Each striking tooth of a spinning weapon is bolted under an aluminium disc. The bolts must not carry the side load, so two hidden pieces per tooth lock tooth and disc together. Design that piece.

Datum: the joint face, with the disc above and the tooth below. The tooth is tough steel here, 18 thick, with a 27.97 through hole. The disc has a blind seat, 34.1 across and 6.5 deep, on the same axis. The piece must stay in the tooth when the tooth is taken off, must not hold the joint open, and must not stand out below the tooth.

At full speed it carries 19 kN across the joint. In a hit the load can rise until the disc's seat yields, at about 95 kN, and your piece must outlast the seat. There are two teeth, so four pieces a year.

The load crosses the joint as shear. The disc is soft and its seat is shallow, so the piece must be wider there than in the tooth. That gives a stepped bush: a 28 mm shank in the tooth and a 34 mm head in the disc.

It is turned from quenched and tempered 42CrMo4. A 16 mm bore runs through it and leaves 415 mm² at the joint. At 95 kN the shear stress is 229 MPa, roughly half of what this steel bears before yielding, so the seat gives way first. At full speed it is 46 MPa.

The shank is 0.03 mm larger than its hole, and this press fit keeps it in the tooth. A 1 mm chamfer leads it in. At 17.5 mm it ends 0.5 mm inside the tooth's lower face.

The head is 6 mm high in a 6.5 mm seat, so tooth and disc close on each other and not on the bush. Its 0.1 mm of play in the seat lets both heads of a tooth enter together.

CAD program (FreeCAD, mm):

```python
"""Shear bush."""

import FreeCAD as App
import Part
from FreeCAD import Vector

LEAD_IN = 0.5  # chamfer on the head's upper rim
TOOTH_T = 18
BUSH_D, BUSH_BORE, BUSH_HEAD_D, BUSH_HEAD_H, BUSH_ROOM = 28, 16, 34, 6, 0.5


def turned(profile):
    """Corners (radius, z) revolved about z."""
    points = [Vector(r, 0, z) for r, z in profile]
    face = Part.Face(Part.makePolygon(points + points[:1]))
    return face.revolve(Vector(0, 0, 0), Vector(0, 0, 1), 360)


def shear_bush_profile():
    """z = 0 is the tooth's upper face: the shank is pressed into the tooth, and the head is shut in a blind bore of the disc."""
    bore, r, head, end, c = BUSH_BORE / 2, BUSH_D / 2, BUSH_HEAD_D / 2, BUSH_ROOM - TOOTH_T, LEAD_IN
    return [(bore, end), (r - 1, end), (r, end + 1), (r, 0), (head, 0), (head, BUSH_HEAD_H - c), (head - c, BUSH_HEAD_H), (bore, BUSH_HEAD_H)]


bush = turned(shear_bush_profile())

result = bush
Part.show(result)
```
